A conveyor's tensioning roller is a 50 mm stainless tube turning on a fixed axle. One of these closes each end of the tube and carries its bearing.

Requirements, from the tube's end face:

- The tube's mouth is bored to 47.5 mm, 15 mm deep.
- The bearing is a sealed 6001, 12 × 28 × 8 mm. Its outer face is 2 mm beyond the tube's end, and nothing on the roller may stand further out.
- Inside the bearing the axle is 14 mm thick and must not be touched.
- Load: 245 N from a full tote, plus the pull of the belts. Both ends must run true, or the belts wander.
- The bearing must not be squeezed endways if lengths vary a little.
- 480 a year.

What matters is that the bearing's seat runs true to the tube. The cap is turned from 6061 bar, and the seat is bored with the finished spigot held in soft jaws, so that the two share an axis.

The spigot is 47.58 mm, a press fit of 0.08 mm in the tube, and 14 mm long, which leaves 1 mm at the bottom of the tube's bore. A 1 mm chamfer starts it straight. A 2 mm flange of the tube's own 50 mm diameter stops it at the end face and brings the bearing's face to the required place.

The seat is 27.99 mm, a light press on the 28 mm bearing. It is 8.3 mm deep, so the bearing has 0.3 mm spare. The bore behind is 22 mm: it leaves a 3 mm shoulder under the outer ring and clears the axle by 4 mm all round.

The model, in CadQuery:

```python
"""Idler cap. z = 0 is its outer face, flush with the bearing."""

import cadquery as cq

ROLLER_D = 50
ROLLER_WALL = 1.5
CAP_FLANGE = 2
CAP_L = 16
CAP_BORE = 22
IDLER_BEARING = (12, 28, 8)         # 6001-2RS
LEAD_IN = 0.5
END_FLOAT = 0.3                     # spare depth in a bearing's seat, so that no stack of tolerances preloads it

TUBE_SEAT = ROLLER_D - 2 * ROLLER_WALL + 0.5
CAP_SPIGOT, CAP_SEAT = TUBE_SEAT + 0.08, IDLER_BEARING[1] - 0.012

seat, width = CAP_SEAT, IDLER_BEARING[2] + END_FLOAT
cap = (
    cq.Workplane("XY")
    .circle(ROLLER_D / 2)
    .extrude(-CAP_FLANGE)
    .faces("<Z")
    .workplane()
    .circle(CAP_SPIGOT / 2)
    .extrude(CAP_L - CAP_FLANGE)
    .faces("<Z")
    .edges()
    .chamfer(1)
    .faces(">Z")
    .workplane()
    .cboreHole(CAP_BORE, seat, width)
    .faces(">Z")
    .edges()
    .chamfer(LEAD_IN)
)

result = cap
```
